The right index finger presses this button on the upper corner of a transmitter. It triggers a flip, so it should not go off by accident.

Its switch lies on the board and points outward. The stem is 3.5 mm round and needs 5 N over 0.25 mm. It stands 3.7 mm out of the switch's body, which is 7.4 mm wide. Measure from the stem's tip. The board's face is 4 mm from the stem's axis, and the board's edge lies 3.5 mm behind the tip for 6 mm to each side of the stem, then slants back to at least 10 mm behind the tip at the ends of the opening. The opening in the case is centred on the stem, 34.8 mm long and 11.6 mm wide; its ends are up to 0.36 mm further out where the two case halves meet. The inner face of the case wall lies about 4 mm behind the tip at the outer end of the opening and about 6 mm behind at the inner end. Ribs stand 6.8 and 9.3 mm behind the tip at those ends.

The button is mounted on the switch before the case closes round it. A press anywhere along its length must work. 30,000 a year.

The switch has one stem, but the finger may land anywhere on 34 mm, so the key must also work as a lever.

An ear at each end reaches 1.3 mm past the body, behind the case wall. The ears keep the key in. When one end is pressed, the far ear takes up its play and becomes the pivot: about 2.6 N gives 5 N at the stem, after roughly 1 mm of movement. The case's ribs stand 1 and 1.5 mm behind the ends, so the 1 mm end must be tested. Even where the opening is widest, the ears overlap the wall by 0.6 mm.

The body is an ABS moulding with 1.2 mm walls, 34.2 mm long and 11 mm wide, so it has at least 0.3 mm of play all round. Its curved top rises to 6 mm beyond the stem's tip. Under its middle a 5.5 mm tube with four crush ribs is pushed 2.4 mm onto the stem. Without draft, the wall at the inner end would drag in the mould over its 5 mm of height. So both its faces lean 0.6 degrees toward the key's middle, which is 0.05 mm.

The model, in CadQuery:

```python
"""Right shoulder key."""

import math
import cadquery as cq

DRAFT, FINE_DRAFT = 1, 0.6
CRUSH, RIB_R, RIB_PLAY = 0.3, 0.4, 0.15  # a seat that friction alone holds: its ribs' interference, their radius, the play between them
KEY_SOCKET_D = 5.5
KEY_SOCKET_L = 2.4
SHOULDER_W = 11
SHOULDER_WALL = 1.2
SHOULDER_TOP = [(-17.1, -0.4), (-15.7, 2.5), (-9.4, 7.2), (-5.1, 8.1), (6.1, 7.3), (14.1, 4.9), (16.9, 1.8)]  # along the key from its middle, and outward
SHOULDER_SKIRT = [(17.1, -3.6), (11.4, -0.2), (-8.1, -0.2), (-17.1, -5.6)]
SHOULDER_EAR, SHOULDER_EAR_W = 1.3, 6  # an ear at each end keeps the key in, and is its pivot when the other end is pressed
SHOULDER_STOPS = [SHOULDER_SKIRT[0], SHOULDER_SKIRT[-1]]
SWITCH_STEM = 3.5
SIDE_SWITCH_TIP = 2.2


def lean(height, angle=DRAFT):
    return height * math.tan(math.radians(angle))


def ribbed_bore(d, depth, ribs, crush=CRUSH, rib=RIB_R, play=RIB_PLAY, flare=0.1):
    """The hole for a pin of diameter d, from its mouth at z = 0 upward, with crush ribs and a lead-in"""
    rib_bars = cq.Workplane("XY").polarArray((d - crush) / 2 + rib, 45, 360, ribs).circle(rib).extrude(depth)
    lead_in = cq.Solid.makeCone((d + play) / 2 + flare, (d - crush) / 2 - 0.05, 0.6)
    return cq.Workplane("XY").circle((d + play) / 2).extrude(depth).cut(rib_bars).union(cq.Workplane(obj=lead_in))


def inset(points, distance):
    """A clockwise ring of points, moved inward."""
    ring, moved = [cq.Vector(*point) for point in points], []
    for before, point, after in zip(ring[-1:] + ring, ring, ring[1:] + ring[:1]):
        a, b = [cq.Vector(way.y, -way.x).normalized() for way in (point - before, after - point)]
        corner = point + (a + b) * (distance / (1 + a.dot(b)))
        moved.append((corner.x, corner.y))
    return moved


def shoulder_body(skin=0.0):
    """The right shoulder key, solid; with skin, its hollow. It comes out along +y, and its outer end is at +x. The switch's stem lies on the y axis, with its tip at y = 2.2."""
    top = inset([SHOULDER_SKIRT[-1], *SHOULDER_TOP, SHOULDER_SKIRT[0]], skin)[1:-1]
    skirt = [(x - math.copysign(skin, x) * (k in (0, 3)), y - skin) for k, (x, y) in enumerate(SHOULDER_SKIRT)]
    half = SHOULDER_W / 2 - skin
    body = (
        cq.Workplane("XY")
        .spline(top)
        .polyline(skirt, includeCurrent=True)
        .close()
        .extrude(half)
        .mirror("XY", union=True)
    )
    if not skin:
        body = body.faces("<Z or >Z").edges("%BSPLINE").fillet(1)
    sides = (
        cq.Workplane("YZ", origin=(-30, 0, 0))
        .polyline([(-6, -half), (10, lean(16) - half), (10, half - lean(16)), (-6, half)])
        .close()
        .extrude(60)
    )
    # draft of the inner end wall, from just below its foot; the fillet needs the wall upright, so this comes after it
    end = cq.Plane(origin=(skirt[-1][0], -7, 0), xDir=(0, 0, 1), normal=(1, -lean(1, FINE_DRAFT), 0))
    return body.intersect(sides).cut(cq.Workplane(end).rect(40, 40).extrude(-5))


def make_right_shoulder_key():
    """A ribbed tube under its middle is pushed on the switch's stem."""
    roof, ledge = SHOULDER_TOP[3][1] - SHOULDER_WALL - SIDE_SWITCH_TIP - 0.2, SWITCH_STEM / 2 - 0.4
    ears = (
        cq.Workplane("XY")
        .pushPoints([(x + math.copysign(SHOULDER_EAR / 2 - 0.2, x), y + SHOULDER_WALL / 2) for x, y in SHOULDER_STOPS])
        .box(SHOULDER_EAR + 0.4, SHOULDER_WALL, SHOULDER_EAR_W)
    )
    key = shoulder_body().cut(shoulder_body(SHOULDER_WALL)).union(ears)

    mouth = SIDE_SWITCH_TIP - KEY_SOCKET_L
    tube = KEY_SOCKET_L + roof + SHOULDER_WALL / 2
    socket = cq.Solid.makeCone(
        KEY_SOCKET_D / 2,
        KEY_SOCKET_D / 2 + lean(tube, FINE_DRAFT),
        tube,
        cq.Vector(0, mouth, 0),
        cq.Vector(0, 1, 0),
    )
    bore = ribbed_bore(SWITCH_STEM, KEY_SOCKET_L, 4).rotate((0, 0, 0), (1, 0, 0), -90).translate((0, mouth, 0))
    core = cq.Solid.makeCone(
        ledge,
        ledge - lean(roof),
        roof,
        cq.Vector(0, SIDE_SWITCH_TIP, 0),
        cq.Vector(0, 1, 0),
    )
    return key.union(cq.Workplane(obj=socket)).cut(bore).cut(cq.Workplane(obj=core))


result = make_right_shoulder_key()
```
